The short stretch of wall beside a closet's door frame carries a decorative horizontal moulding at about waist height. One length is needed on each side of the doors.

Requirements:
- It covers the wall from the outer edge of the door casing to the wall's outer corner, 71 mm away, and lies flat on the wall.
- The casing stands 9 mm proud of the wall. The moulding's end butts against it and must not stand out past it.
- It shows a single shadow line along its length.
- It carries no load except knocks and cleaning.
- Dry room, painted surroundings.
- The same piece must fit left and right. 40,000 pieces a year.

With no load to carry, this is a plain strip of MDF, sawn and painted. It is 71 mm long to fill the wall between casing and corner, and 40 mm high.

The thickness is 6 mm, so the casing stands 3 mm prouder and covers the sawn end. The shadow line is one square groove, 3 mm wide and 2 mm deep, routed along the front. It leaves 4 mm of board behind it, enough to keep the strip stiff while it is handled and fixed.

The groove's centre is 25 mm above the lower edge. It runs straight through from end to end, and both ends are square, so the same piece fits either side of the doors without being turned over.

The part in OpenSCAD (millimetres):

```openscad
// Dado rail.

$fn = 96;

OPEN_W = 1670;
JAMB_T = 18;
PACKER_T = 6;
CASING_W = 75;
LINING = 12;
STUD_W = 55;
SKIRTING_T = 6;
DADO_H = 40;
// the groove along the dado rail
QUIRK_Z = 25;
QUIRK_W = 3;
QUIRK_D = 2;
JACK_X = OPEN_W / 2 + JAMB_T + PACKER_T + STUD_W / 2;
STUD_X = JACK_X + STUD_W;
OUTSIDE = STUD_X + STUD_W / 2 + LINING;
RETURN_W = OUTSIDE - OPEN_W / 2;
TRIM_L = RETURN_W - CASING_W;

eps = 0.01;

module quirk() {
    translate([0, 0, QUIRK_Z])
        cube([TRIM_L + 2 * eps, 2 * QUIRK_D, QUIRK_W], center = true);
}

module rail() {
    difference() {
        translate([-TRIM_L / 2, 0, 0])
            cube([TRIM_L, SKIRTING_T, DADO_H]);
        quirk();
    }
}

rail();
```
